A small right-angle gearbox at the end of an unmanned helicopter's boom turns the drive toward the tail rotor. This shaft brings the drive in.

- Datum: the point where the two shafts' axes cross. Distances run forward from it.
- Bevel gear: bore 10 mm, from 9.5 to 29 mm. Its 17 mm hub, from 15 to 24 mm, may be cross-drilled. It is put in through the side of the housing, and can be reached only from there. Its teeth mesh at a mean radius of 15 mm, 10 mm from the datum.
- Two ball bearings, bore 10 mm: 29 to 35 mm and 57 to 63 mm.
- Coupling: clamping hub, bore 10 mm with a 3 mm keyway, from 75 to 90 mm.
- The other shaft crosses at the datum; stay 8 mm clear of the crossing.
- 3,325 rpm, 6 N m steady and 12 N m at most.
- A slipping joint means loss of control.
- Ten a year.

Every neighbour has a 10 mm bore, so the shaft is one plain diameter and can be pushed in from the front through both bearings and into the gear. It is ground to 9.98 mm, which leaves a thin film for retaining compound under the bearings. It runs from 10 to 89 mm: 79 mm long.

Neither end may rely on friction. The gear is held by a 3 mm cross pin, 19.5 mm from the datum, in the thick part of its hub. The pin drives the gear and also keeps it in place along the shaft, and it can be driven in from the side. At 12 N m each end of it carries 1.2 kN, or 170 MPa.

At the coupling a 10 mm keyseat, 3 mm wide and 1.8 mm deep, backs up the clamp. It lies 63 degrees round from the pin hole.

The full torque gives 61 MPa of shear in the plain shaft. Bending gives more, because the gear overhangs its bearings: 12 N m puts 0.8 kN on the teeth, 22 mm from the middle of the nearer bearing, which makes 17.6 N m, or 180 MPa. Together that is equal to a pull of 210 MPa. 42CrMo4, quenched and tempered, yields at 750 MPa or more, which leaves room for the weakening at hole and keyseat. At the steady 6 N m the bending is 90 MPa, reversed at every turn, about a fifth of what a smooth bar of this steel stands for good.

The model, in FreeCAD:

```python
"""Tail input shaft. z = 0 is the datum and z runs aft, so places forward of it are negative."""

import math

import FreeCAD as App
import Part
from FreeCAD import Vector

CLAMP_TURN = 27  # the pin hole is so many degrees off square to the keyseat
TAIL_SHAFT_D = 10
TAIL_GEAR_PIN = 19.5
TAIL_INPUT_FROM = -89
TAIL_KEY_X = -82
SLIP = 0.02  # the play of a seat that is set with retaining compound
X, Y, Z = Vector(1, 0, 0), Vector(0, 1, 0), Vector(0, 0, 1)


def keyseat(length, width, floor, z, hand=1):
    """The cutter of a round-ended keyseat, from its floor outwards."""
    x, r = hand * floor, width / 2
    low, high = z - length / 2 + r, z + length / 2 - r
    wire = Part.Wire([
        Part.LineSegment(Vector(x, r, low), Vector(x, r, high)).toShape(),
        Part.Arc(Vector(x, r, high), Vector(x, 0, high + r), Vector(x, -r, high)).toShape(),
        Part.LineSegment(Vector(x, -r, high), Vector(x, -r, low)).toShape(),
        Part.Arc(Vector(x, -r, low), Vector(x, 0, low - r), Vector(x, r, low)).toShape(),
    ])
    return Part.Face(wire).extrude(X * (hand * width))


d, toe = TAIL_SHAFT_D - SLIP, -10
pin = App.Rotation(Z, -CLAMP_TURN).multVec(Y)

shaft = Part.makeCylinder(d / 2, toe - TAIL_INPUT_FROM, Z * TAIL_INPUT_FROM)
shaft = shaft.makeChamfer(0.3, [e for e in shaft.Edges if isinstance(e.Curve, Part.Circle)])
shaft = shaft.cut(Part.makeCylinder(3 / 2, 2 * d, Z * -TAIL_GEAR_PIN - pin * d, pin))
shaft = shaft.cut(keyseat(10, 3, TAIL_SHAFT_D / 2 - 1.8, TAIL_KEY_X, -1))  # DIN 6885

result = shaft
Part.show(result)
```
